- Function: one half of a strain relief for the bundle of leads in a drone's folding arm. No pull may reach the terminals.
- Datum: the bundle's axis. The bundle is 16 mm across its braided sleeve.
- The other half meets this one in the plane of the axis, and has M3 inserts 13 mm to each side.
- Housing: an octagonal window 56 mm wide and 15 mm long. Its flat seat is 25 mm from the axis, and its corners are cut by 7.9 mm. M3 screws come through the seat.
- The same piece also has to work in a wider duct with its seat at the same distance.
- Load: up to about 50 N along the bundle, plus vibration.
- Need: 480 a year, eight per aircraft.

The grip has to hold soft leads without cutting them, in a housing with slanted corners. PA12 sintered from powder gives that shape without a mould, and it insulates.

The block is 55.4 mm wide, 0.3 mm clear of the window on each side, and 13 mm long. It is 25 mm high, so it bears on the seat and the screws clamp it solidly there.

Its notch has the bundle's 8 mm radius but is only 7.2 mm deep. With a matching half, 16 mm of bundle is pressed into 14.4 mm, and friction holds it. Both mouths are rounded by 2.5 mm, so that the sleeve does not chafe on an edge.

Two 3.4 mm holes pass through the full height, 13 mm from the axis. They leave 3.3 mm of nylon beside the notch at mid-length. The holding force needs a pull test.

CAD program (build123d, mm):

```python
"""Grip saddle."""

from math import sqrt
from typing import NamedTuple
from build123d import *

PITCH = {3: 0.5, 4: 0.7, 5: 0.8, 6: 1.0, 10: 1.25}  # M10 is the fine thread
CLEAR = {3: 3.4, 4: 4.5, 5: 5.5, 6: 6.6}
BOOM_W, BOOM_H, BOOM_CUT, BOOM_CORNER = 70, 52, 12, 5.5
WINDOW_RIM = 7
BUNDLE_Z = -6
BRAID_D = 16
GRIP_L = 13
GRIP_PLAY = 0.3
GRIP_SQUEEZE = 1.6
GRIP_MOUTH = 2.5
GRIP_SCREW_Y = 13
GRIP_H = BOOM_H / 2 - WINDOW_RIM - BUNDLE_Z  # from the loom's axis to the back of a grip
Z = Vector(0, 0, 1)
BOTH = (-1, 1)
HIGH = (Align.CENTER, Align.CENTER, Align.MAX)


class Bore(NamedTuple):
    """A hole from its mouth inward. kind: drilled, reamed, tapped (through), blind (tapped) or seat (blind and reamed)."""
    at: tuple
    into: Vector
    d: float
    depth: float
    kind: str = "drilled"

    @property
    def drilled_depth(self):
        return self.depth + 2 * PITCH[self.d] if self.kind == "blind" else self.depth

    def seat(self, stack=0):
        """Where a screw's head bears, with stack of other pieces under it."""
        return Plane(Vector(self.at) - self.into * stack, z_dir=-self.into).location


def drill(bores):
    for bore in bores:
        with Locations(bore.seat()):
            Cylinder(bore.d / 2, bore.depth, align=HIGH, mode=Mode.SUBTRACT)
            if bore.kind == "blind":
                Cylinder((bore.d - PITCH[bore.d]) / 2, bore.drilled_depth, align=HIGH, mode=Mode.SUBTRACT)


def octagon(width, height, cut, radius):
    x, y = width / 2, height / 2
    with BuildSketch() as section:
        Polygon((x, cut - y), (x, y - cut), (x - cut, y), (cut - x, y), (-x, y - cut), (-x, cut - y), (cut - x, -y), (x - cut, -y), align=None)
        fillet(section.vertices(), radius)
    return section.sketch


def boom_section(grow=0.0, radius=None):
    return octagon(BOOM_W + 2 * grow, BOOM_H + 2 * grow, BOOM_CUT + grow * (2 - sqrt(2)), radius or BOOM_CORNER + grow)


def window_block(bore, lift=0.0):
    """Fills a hinge's cable window and bears on its roof; the bore is rounded at both mouths."""
    with BuildPart() as block:
        with BuildSketch(Plane.YZ), Locations((0, GRIP_PLAY - BUNDLE_Z)):
            add(boom_section(-WINDOW_RIM - GRIP_PLAY, BOOM_CORNER))
        extrude(amount=GRIP_L / 2, both=True)
        with Locations((0, 0, lift)):
            Cylinder(bore / 2, GRIP_L, rotation=(0, 90, 0), mode=Mode.SUBTRACT)
        fillet([edge for face in block.faces().filter_by(Axis.X) for edge in face.inner_wires()[0].edges()], GRIP_MOUTH)
    return block.part


way = 1
hole = CLEAR[3]

with BuildPart() as half:
    add(window_block(BRAID_D, -way * GRIP_SQUEEZE / 2))
    split(bisect_by=Plane.XY, keep=Keep.TOP if way > 0 else Keep.BOTTOM)
    drill([Bore((0, s * GRIP_SCREW_Y, 0), way * Z, hole, GRIP_H) for s in BOTH])

result = half.part
```
